Three pedals come as one bought set with M6 threads in its base at x ±118, y ±110. Your part carries the set on a simulator's frame and lets it move about 20 mm forward or back to suit the driver. The origin is the middle of the part's upper face, y forward.

The frame offers four pads whose tops are 5 mm below the origin. They begin at x ±208 and have M8 threads at x ±218 and ±262, y ±65 and ±135. Between the pads a 50 mm tube crosses at y -80, its top 13 mm below the origin; the rest of the room below is free down to 60 mm below the origin. A tube crosses the frame with its near side at y 180; on its middle, within x ±58, the foot of the wheel's column and the steel welded beneath it reach back to y 173, from 3 mm above the origin to 36 mm below. Motors begin at x ±267. A braking driver pushes forward with 700 N, 153 mm above the plate. One per machine, 200 a year, indoors.

Hard braking tries to tip the pedal set forward: 700 N x 153 mm = 107 N m. Over screws 220 mm apart, that presses the front pair down with about 490 N, 100 mm in from the pads' screws. The strip along the front edge must then carry 24 N m.

In flat 5 mm plate about 50 mm wide this would mean some 120 MPa and a springy pedal. I fold the front and rear edges down to a depth of 28 mm, which brings it to about 25 MPa. The folds are 406 mm wide and so fit between the pads.

The part is laser cut from mild steel, 510 x 326 mm over all. It uses the pads' inner row of threads, through eight 9 mm holes, and so stays clear of the motors. Four slots, 56 x 6.6 mm, give the pedals nearly 25 mm of travel each way. Forward of the middle the rear screws lie over the cross tube, so the plate must be lifted off to set them. A central opening of 180 x 220 mm saves 1.5 kg.

CAD program (build123d, mm):

```python
"""Pedal plate."""

import math
from build123d import *

PLATE_T = 5
PLATE_R = 5
EDGE_BREAK, BRUSHED_HOLE = 0.3, 7  # the plate is brushed: its outline, and all openings larger than a hole of this diameter
SIDE_X = 240
PAD_W = 64
PAD_HOLES = [(x, y) for x in (-22, 22) for y in (-35, 35)]
EDGE_H = 28
PEDAL_PLATE_L = 300
PEDAL_PAD_Y = 100
PEDAL_BOLTS = [(x, y) for x in (-118, 118) for y in (-110, 110)]


def folded(line, t, r, plane, length):
    """Sheet whose mid-line runs through those corners of the plane, with inside radius r, extruded to both sides."""
    points = [Vector(p) for p in line]
    lefts = [Vector(0, 0, 1).cross(b - a).normalized() for a, b in zip(points, points[1:])]
    shifts = [lefts[0]] + [(a + b) / (1 + a.dot(b)) for a, b in zip(lefts, lefts[1:])] + [lefts[-1]]
    faces = {side: [p + shift * side * t / 2 for p, shift in zip(points, shifts)] for side in (-1, 1)}
    with BuildPart() as sheet:
        with BuildSketch(plane) as section:
            Polygon(*faces[-1], *faces[1][::-1], align=None)
            for side, corners in faces.items():
                for corner, a, b in zip(corners[1:], lefts, lefts[1:]):
                    fillet(section.vertices().sort_by_distance(corner)[0], r if side * a.cross(b).Z > 0 else r + t)
        extrude(section.sketch, length / 2, both=True)
    return sheet.part


def cut_edges(plate, t):
    """The cut edges that a hand meets, on both faces of a plate of that thickness."""
    normals = {}
    for face in plate.faces():
        for edge in face.edges():
            normals.setdefault(edge, []).append(face.normal_at(edge @ 0.5))
    holes = {edge for face in plate.faces() for rim in face.inner_wires() if rim.length < math.pi * BRUSHED_HOLE for edge in rim.edges()}
    return [edge for edge, n in normals.items() if n[0].dot(n[-1]) < 0.5 and abs(edge.length - t) > 0.001 and edge not in holes]


def edged_plate(width, length, edge_width):
    """A plate, top face at z = 0, whose front and rear edges are folded down."""
    y = length / 2 + PLATE_R + PLATE_T / 2 + 3
    with BuildPart() as plate:
        add(folded([(-y, -EDGE_H), (-y, -PLATE_T / 2), (y, -PLATE_T / 2), (y, -EDGE_H)], PLATE_T, PLATE_R, Plane.YZ, edge_width))
        with BuildSketch():
            RectangleRounded(width, length, 10)
        extrude(amount=-PLATE_T)
    return plate.part


PEDAL_PADS = [(x, y) for x in (SIDE_X, -SIDE_X) for y in (-PEDAL_PAD_Y, PEDAL_PAD_Y)]
PEDAL_PLATE_BOLTS = [(x + hx, y + hy) for x, y in PEDAL_PADS for hx, hy in PAD_HOLES if hx * x < 0]
brushed = True

with BuildPart() as plate:
    add(edged_plate(2 * SIDE_X + 30, PEDAL_PLATE_L, 2 * (SIDE_X - PAD_W / 2) - 10))
    with BuildSketch():
        with Locations(*PEDAL_PLATE_BOLTS):
            Circle(4.5)
        with Locations(*PEDAL_BOLTS):
            SlotOverall(56, 6.6, rotation=90)
        RectangleRounded(180, 220, 30)
    extrude(amount=-PLATE_T, mode=Mode.SUBTRACT)
    if brushed:
        chamfer(cut_edges(plate.part, PLATE_T), EDGE_BREAK)

result = plate.part
```
